A boom's inner tube, 100 wide and 140 mm high with 6 mm walls, has to pass its load to two upright cheeks that carry the lifting head. The cheeks are 12 mm thick and 148 mm over their outsides, and meet this part from 178 mm below the tube's axis to 107 above. With the heaviest pane the joint carries 12 kN m of bending and 11 kN of shear. A cable duct's post also needs holding, by two M8 screws 105 mm left of the axis, 17 and 82 mm above it. Water must have a way out of the tube. Sixty are needed a year.

The cheeks stand 12 mm outside the tube on each side, so the load can't run straight from wall to cheek. It has to cross sideways, and that bends whatever lies between. A single 15 mm plate of S355 does this, welded to the tube's end behind and to the cheeks in front.

It is laser-cut, 285 mm high, as far as the cheeks meet it. Its body is 164 mm wide, which leaves 8 mm outside each cheek for a weld. At the upper left an ear reaches out to 120 mm with two M8 threads for the duct's post, so no separate bracket is needed. Filleted corners lead the ear into the body.

A slot, 96 high and 60 mm wide, opens the middle. It vents the tube and lets water out, all but the last 16 mm above its floor, and stays inside the tube's walls, so it takes nothing from the weld.

The model, in build123d:

```python
"""Tip flange. The origin lies 188 mm below the tube's axis; x runs to the left as one looks from the tube to the head, y up, and z from the tube to the cheeks."""

from collections import namedtuple
from math import asin, atan2, cos, dist, radians, sin, tan
from build123d import *

BOOM_V = 188
DUCT_SCREWS = [(105, 205), (105, 270)]
TIP_T = 15
TIP_HALF = 74
Lug = namedtuple("Lug", "x y r")


def outline(*corners):
    """A face through corners, counter-clockwise: (x, y), (x, y, fillet radius), or a Lug, a circle that the edge runs round."""
    sides = []
    for a, b in zip(corners, corners[1:] + corners[:1]):
        ra, rb = (c.r if isinstance(c, Lug) else 0 for c in (a, b))
        heading = atan2(b[1] - a[1], b[0] - a[0]) + asin((ra - rb) / dist(a[:2], b[:2]))
        along, out = Vector(cos(heading), sin(heading)), Vector(sin(heading), -cos(heading))
        sides.append([Vector(*a[:2]) + out * ra, Vector(*b[:2]) + out * rb, along])
    for corner, before, after in zip(corners, sides[-1:] + sides, sides):
        if len(corner) == 3 and not isinstance(corner, Lug):
            setback = corner[2] * tan(radians(before[2].get_angle(after[2])) / 2)
            before[1], after[0] = before[1] - before[2] * setback, after[0] + after[2] * setback
    edges = []
    for before, after in zip(sides[-1:] + sides, sides):
        if (after[0] - before[1]).length > 1e-6:
            edges.append(Edge.make_tangent_arc(before[1], before[2], after[0]))
        edges.append(Edge.make_line(after[0], after[1]))
    return Face(Wire(edges))


def holes(d, centres):
    """Round holes in the sketch in hand."""
    with Locations(*centres):
        Circle(d / 2, mode=Mode.SUBTRACT)


TIP_TOP = 295

with BuildPart() as plate:
    with BuildSketch():
        add(outline((-TIP_HALF - 8, 10, 8), (TIP_HALF + 8, 10, 8), (TIP_HALF + 8, 150, 20), (120, 180, 10), (120, TIP_TOP, 10), (-TIP_HALF - 8, TIP_TOP, 8)))
        holes(8, DUCT_SCREWS)
        with Locations((0, BOOM_V)):  # drain and vent
            SlotOverall(96, 60, rotation=90, mode=Mode.SUBTRACT)
    extrude(amount=TIP_T)

result = plate.part
```
